Background: a belt drive and several leads sit on the rear face of a robot's elbow and need a dust-protected (IP5X), knock-proof cover.

On that face, u points from the roll axis to the belt motor, v down:

- The rim follows a 144 mm barrel joined to a case 118 mm wide that reaches u = 122. A 0.65 mm gasket lies between.
- Six M4 threads: radius 66.5 at 105°, 180° and 255°; (76, ±53.5); (116.5, 0).
- The drive stands 30.5 mm high. A 4.8 mm motor plate lies close to some of the screws.
- M32 cable glands, with 8 mm of thread, enter at (0, 0), (16, −41) and (16, 41).
- Behind the central gland sits a bush, 30.4 mm in diameter and 8 mm long, which guides a turning tube of 25.4 mm diameter.
- A user's socket needs an M20 thread.
- It comes straight off for service. 300 a year.

The cover carries three glands and locates a bush, so it is a stiff casting and not a sheet pressing. A356, sand cast, suits 300 a year. Rim, roof and bosses are faced, and the rest is painted as cast.

The roof's inside lies 34 mm above the elbow's face, 3.5 mm clear of the drive. The roof is 6 mm thick, and a 42 mm boss gives each gland a flat seat. The central boss is raised by 12 mm, because gland and bush lie one behind the other and need 16.5 mm, with a lip of 27.5 mm bore below to keep the bush in.

The rim is 10 mm wide with the screws near its middle. Their heads sit in notches open to the outside, 12 mm above the elbow's face, so short screws do and a driver reaches them. A 15 mm rib backs each notch where it would thin the wall. The ribs start 5 mm up, above the motor plate.

The part in build123d (millimetres):

```python
"""Elbow cover. The origin is on the roll axis, in the cover's joint face, which lies 0.65 mm (the gasket) off the elbow's face; x is u, y is v, z points outward."""

import functools
import math
from typing import NamedTuple
from build123d import *

DRAFT = 1.5
GASKET = 0.65
PITCH = {3: 0.5, 4: 0.7, 5: 0.8, 6: 1, 8: 1.25, 10: 1.5, 20: 1.5, 32: 1.5}  # from M20 on: cable gland threads
CLEAR = {3: 3.4, 4: 4.5, 5: 5.5, 6: 6.6, 8: 9, 10: 11}
SPOT = {4: 8, 5: 10, 6: 10.5, 8: 14.5, 10: 18}  # counterbores and spot faces


class Bolts(NamedTuple):
    """A set of screws: thread, length, the thickness that they clamp, and their places on a face."""

    size: int
    length: float
    grip: float
    points: list

    def __hash__(self):
        return hash((self.size, self.length, self.grip, *self.points))

    @property
    def depth(self):
        return math.ceil(self.length - self.grip + 1.5 * PITCH[self.size])


def facing(way, x=0, y=0, z=0):
    """A face through x, y, z that looks that way."""
    normal = [int(way[0] + "1") * (way[1] == axis) for axis in "XYZ"]
    return Plane((x, y, z), x_dir=(0, 1, 0) if way[1] == "X" else (1, 0, 0), z_dir=normal)


def polar(radius, angle):
    return radius * math.cos(math.radians(angle)), radius * math.sin(math.radians(angle))


def grid(across, high, u=0, v=0):
    return [(u + a * across / 2, v + b * high / 2) for a, b in ((1, 1), (-1, 1), (-1, -1), (1, -1))]


GLAND = 32
GLAND_LONG = 8
BARREL_D = 144
BELT_CASE_HALF, BELT_CASE_OUT, BELT_CASE_R = 59, 122, 30
COVER_RIM = 10
ELBOW_COVER_HIGH = 40
ELBOW_COVER_ROOF = 6
ELBOW_NOTCHES = (105, 180, 255, 90, -90, 0)  # the way that each screw's notch opens
NOTCH_RIB, NOTCH_RIB_FROM = 15, 5  # a rib inside the cover backs each notch; it begins above the motor plate
ELBOW_COVER_BOLTS = Bolts(4, 20, 12, [polar(66.5, a) for a in ELBOW_NOTCHES[:3]] + [(76, 53.5), (76, -53.5), (116.5, 0)])
INLET_BOSS, INLET_BOSS_HIGH = 42, 12  # under each gland; the one on the roll axis is raised, and holds the turning tube's bush
ELBOW_INLET = (16, -41)
J3_OUTLET = (16, 41)
USER_SOCKET, USER_THREAD = (-22, 36), 20


def edges_round(points):
    """The closed outline through (u, v) corners; a third number rounds that corner."""
    turns = []
    for before, corner, after in zip(points[-1:] + points[:-1], points, points[1:] + points[:1]):
        at = Vector(*corner[:2])
        if len(corner) == 2:
            turns.append((at, None, at))
            continue
        a, b = (Vector(*before[:2]) - at).normalized(), (Vector(*after[:2]) - at).normalized()
        half = math.radians(a.get_angle(b)) / 2
        leg = corner[2] / math.tan(half)
        turns.append((at + a * leg, at + (a + b).normalized() * corner[2] * (1 / math.sin(half) - 1), at + b * leg))
    edges = []
    for (start, middle, end), (following, _, _) in zip(turns, turns[1:] + turns[:1]):
        if middle is not None:
            edges.append(Edge.make_three_point_arc(start, middle, end))
        if (following - end).length > 1e-6:
            edges.append(Edge.make_line(end, following))
    return edges


def sketch(edges):
    face = Face(Wire(edges))
    return face if face.normal_at().Z > 0 else -face


def outline(points):
    return sketch(edges_round(list(points)))


def oblong(across, high, radius, u=0, v=0):
    return outline([(*p, radius) for p in grid(across, high, u, v)])


def disc(diameter, u=0, v=0):
    return Pos(u, v) * Face(Wire.make_circle(diameter / 2))


CUT = Mode.SUBTRACT


def spin(profile, on=Plane.XY, mode=Mode.ADD):
    """Revolves a profile of (radius, height) about the normal of a face."""
    revolve(Plane(on.origin, on.x_dir, -on.y_dir) * outline(profile), Axis(on.origin, on.z_dir), mode=mode)


def pad(shape, on, high, mode=Mode.ADD, taper=0):
    extrude(on * shape, abs(high), dir=on.z_dir * math.copysign(1, high), taper=taper, mode=mode)


def pocket(shape, on, deep, above=0):
    pad(shape, on.offset(above), -deep - above, CUT)


def holes(on, points, diameter, deep, above=0):
    extrude([on.offset(above) * disc(diameter, *p) for p in points], deep + above, dir=-on.z_dir, mode=CUT)


def notched(on, bolts, angles, high):
    """Seats for screw heads that are open to a cover's edge."""
    wide = SPOT[bolts.size]
    extrude([on * (Pos(*p) * Rot(0, 0, angle) * oblong(3 * wide, wide, wide / 2, wide)) for p, angle in zip(bolts.points, angles)], high, dir=on.z_dir, mode=CUT)
    cleared(on, bolts)


def cleared(on, bolts, deep=None, sink=0):
    """Clearance holes from the face that the heads bear on, and a counterbore above it."""
    holes(on, bolts.points, CLEAR[bolts.size], deep or bolts.grip)
    if sink:
        holes(on, bolts.points, SPOT[bolts.size], 0, sink)


def barrel_outline(inset=0):
    """The outline of the elbow's barrel, with the belt case on its +x side."""
    r, half, out, corner = BARREL_D / 2 - inset, BELT_CASE_HALF - inset, BELT_CASE_OUT - inset, BELT_CASE_R - inset
    waist = math.sqrt(r * r - (half + 1) ** 2)
    case = edges_round([(waist, -half - 1), (out, 1 - half, corner), (out, half - 1, corner), (waist, half + 1)])[:-1]
    return sketch([*case, Edge.make_three_point_arc((waist, half + 1), (-r, 0), (waist, -half - 1))])


COVER_JOINT, COVER_PARTING = facing("-Z"), Plane.XY.offset(-2)  # the cover has its origin on the joint face, z outward
ELBOW_COVER_TOP = Plane.XY.offset(ELBOW_COVER_HIGH - GASKET)
INLET_BOSS_TOP = ELBOW_COVER_TOP.offset(INLET_BOSS_HIGH)
BUSH_SEAT, BUSH_SEAT_DEEP, BUSH_LIP = GLAND - PITCH[GLAND], 16.5, 27.5  # the bush lies between a lip and the gland's end


def barrel_cap(levels):
    with BuildPart() as cap:
        loft([Plane.XY.offset(z) * barrel_outline(inset) for z, inset in levels], ruled=True)
    return cap.part


def elbow_cover_skin():
    high = ELBOW_COVER_TOP.origin.Z
    with BuildPart() as skin:
        add(barrel_cap([(COVER_PARTING.origin.Z, 0), (15, 0.5), (high - 8, 5), (high + 2, 12)]))
        for at in (ELBOW_INLET, J3_OUTLET):
            pad(disc(INLET_BOSS, *at), ELBOW_COVER_TOP.offset(-12), 14, taper=DRAFT)
        pad(disc(INLET_BOSS), ELBOW_COVER_TOP, INLET_BOSS_HIGH + 2, taper=DRAFT)
    return skin.part


def elbow_cover_room():
    roof, r = ELBOW_COVER_TOP.origin.Z - ELBOW_COVER_ROOF, NOTCH_RIB / 2
    with BuildPart() as room:
        add(barrel_cap([(COVER_PARTING.origin.Z, COVER_RIM), (15, COVER_RIM + 0.6), (roof, 14)]))
        for at in ELBOW_COVER_BOLTS.points:
            spin([(0, NOTCH_RIB_FROM), (r - 3, NOTCH_RIB_FROM), (r, ELBOW_COVER_BOLTS.grip - 2), (r + 0.6, roof), (0, roof)], facing("+Z", *at), CUT)
    return room.part


@functools.cache
def make_elbow_cover():
    with BuildPart() as cover:
        add(elbow_cover_skin())
        add(elbow_cover_room(), mode=CUT)
        pocket(disc(300), COVER_JOINT, 0, 2)
        pocket(disc(300) - disc(INLET_BOSS + 1), ELBOW_COVER_TOP, 0, 2)
        pocket(disc(INLET_BOSS), INLET_BOSS_TOP, 0, 2)
        notched(Plane.XY.offset(ELBOW_COVER_BOLTS.grip - GASKET), ELBOW_COVER_BOLTS, ELBOW_NOTCHES, ELBOW_COVER_HIGH)
        holes(ELBOW_COVER_TOP, [ELBOW_INLET, J3_OUTLET], GLAND, ELBOW_COVER_ROOF + 4)
        holes(ELBOW_COVER_TOP, [ELBOW_INLET, J3_OUTLET], BUSH_SEAT, ELBOW_COVER_ROOF + 8)
        holes(ELBOW_COVER_TOP, [USER_SOCKET], USER_THREAD, ELBOW_COVER_ROOF + 4)
        for diameter, deep in ((GLAND, GLAND_LONG + 2.5), (BUSH_SEAT, BUSH_SEAT_DEEP), (BUSH_LIP, INLET_BOSS_HIGH + ELBOW_COVER_ROOF)):
            pocket(disc(diameter), INLET_BOSS_TOP, deep)
    return cover.part


result = make_elbow_cover()
```
